Two 6 kg batteries stand side by side against the inside of a box wall on a slope mower, and something must hold them there when the machine points up a 45 degree bank. With the wall's inner face as datum, the batteries form a block 362 mm wide and 77 mm deep on a foam pad that is 10 mm thick when free and should be squeezed to 7; M6 studs stand out of the wall 15 mm beyond each side of the block, 82 mm above the box's floor. Once the box is open, changing a battery must need only a spanner, and 600 sets are built a year.

On the bank the batteries lean on the strap with 12 × 9.81 × sin 45 = 83 N. I fold a band 28 mm wide from 2 mm DC01 round the block, with a foot at each end for its stud.

The depth does the adjusting. The band's inner face stands 84 mm from the wall, the battery's 77 plus 7 of pad, so when the feet are tight on the wall the foam is squeezed by the right amount, less what the band bows. The inside width is 363 mm, half a millimetre of play a side. Each foot has a 6.6 mm hole, and two nuts free the strap.

The long flat span is the weak spot. As a plain band with fixed ends, 83 N × 363 / 12 = 2,510 N mm on 18.7 mm³ gives about 134 MPa, and the foam's push comes on top. The batteries' load alone would bow it by 83 × 363³ / (384 × 210,000 MPa × 18.7 mm⁴) = 2.6 mm, nearly all of the 3 mm that the pad should be squeezed, so the flat span has a lip along each long edge, folded away from the batteries and 10 mm high over all. The lips make the span 36 mm wide, with 725 mm⁴ against bowing, and stop short of the corners to leave room for folding these. Even with free ends the span bows only 5 × 83 × 363³ / (384 × 210,000 × 725) = 0.34 mm under that load.

The foam's push adds 0.41 mm for each 100 N. I ask the pad's designer for a soft foam that pushes with no more than 100 N at 7 mm. On the bank the pad then stands at about 7.8 mm and keeps three quarters of its squeeze, and 183 N × 363 / 8 = 8,300 N mm on 99 mm³ gives 84 MPa. How it holds in rough driving has to be tested.

CAD program (FreeCAD, mm):

```python
"""Battery strap. x = 0 is the inside of the box's front wall."""

import math

import FreeCAD as App
import Part
from FreeCAD import Vector

SIDES = (-1, 1)
THIN = 2
CLEAR = {3: 3.4, 4: 4.5, 5: 5.5, 6: 6.6, 8: 9, 10: 11, 12: 13}  # clearance holes
BATTERY = (77, 181, 167)
BATTERY_YS = (-8, 173)
PAD_SQUEEZED = 7  # what is left of the 10 mm foam when the strap presses the batteries into it
STRAP_W = 28
STRAP_FOOT = 26
STRAP_LIP_H, STRAP_LIP_L = 10, 340  # the lips that stiffen the flat span: height over all, length
STRAP_BOLT_YS = [y + s * (BATTERY[1] / 2 + 15) for s, y in zip(SIDES, BATTERY_YS)]


def outline(*corners):
    """A polygon; a corner (x, y, r) is rounded."""
    points = [Vector(corner[0], corner[1], 0) for corner in corners]
    bends = []
    for corner, point, previous, following in zip(corners, points, points[-1:] + points, points[1:] + points[:1]):
        if len(corner) == 3:
            r = corner[2]
            before = (previous - point).normalize()
            after = (following - point).normalize()
            half = before.getAngle(after) / 2
            middle = point + (before + after).normalize() * (r / math.sin(half) - r)
            bends.append((point + before * (r / math.tan(half)), middle, point + after * (r / math.tan(half))))
        else:
            bends.append((point,))
    edges = []
    for bend, following in zip(bends, bends[1:] + bends[:1]):
        if len(bend) == 3:
            edges.append(Part.Arc(*bend).toShape())
        edges.append(Part.LineSegment(bend[-1], following[0]).toShape())
    return Part.Face(Part.Wire(edges))


def folded(t, *middle):
    """The section of a sheet, t thick, that is folded along its middle line."""
    points = [Vector(x, y, 0) for x, y in middle]
    runs = [(b - a).normalize() for a, b in zip(points, points[1:])]
    left, right = [], []
    for point, before, after in zip(points, runs[:1] + runs, runs + runs[-1:]):
        across = Vector(-before.y - after.y, before.x + after.x, 0) * (t / 2 / (1 + before.dot(after)))
        turn = before.cross(after).z
        for side, sign in ((left, 1), (right, -1)):
            corner = point + across * sign
            side.append((corner.x, corner.y, t if turn * sign > 0 else 2 * t) if abs(turn) > 1e-6 else (corner.x, corner.y))
    return outline(*left, *reversed(right))


t, depth = THIN, -PAD_SQUEEZED - BATTERY[0] - THIN / 2
right, left = (y + s * (BATTERY[1] + t + 1) / 2 for s, y in zip(SIDES, BATTERY_YS))
tip, edge = depth + t / 2 - STRAP_LIP_H, STRAP_W / 2 + 1.5 * t  # each lip's bend starts at the band's edge

band = folded(t, (-t / 2, right - STRAP_FOOT), (-t / 2, right), (depth, right), (depth, left), (-t / 2, left), (-t / 2, left + STRAP_FOOT))
band.translate(Vector(0, 0, -STRAP_W / 2))
strap = band.extrude(Vector(0, 0, STRAP_W))

lips = folded(t, (tip, -edge), (depth, -edge), (depth, edge), (tip, edge))
lips.rotate(Vector(0, 0, 0), Vector(1, 0, 0), 90)
lips.translate(Vector(0, (right + left - STRAP_LIP_L) / 2, 0))
strap = strap.fuse(lips.extrude(Vector(0, STRAP_LIP_L, 0))).removeSplitter()

for y in STRAP_BOLT_YS:
    strap = strap.cut(Part.makeCylinder(CLEAR[6] / 2, t, Vector(-t, y, 0), Vector(1, 0, 0)))

result = strap
Part.show(result)
```
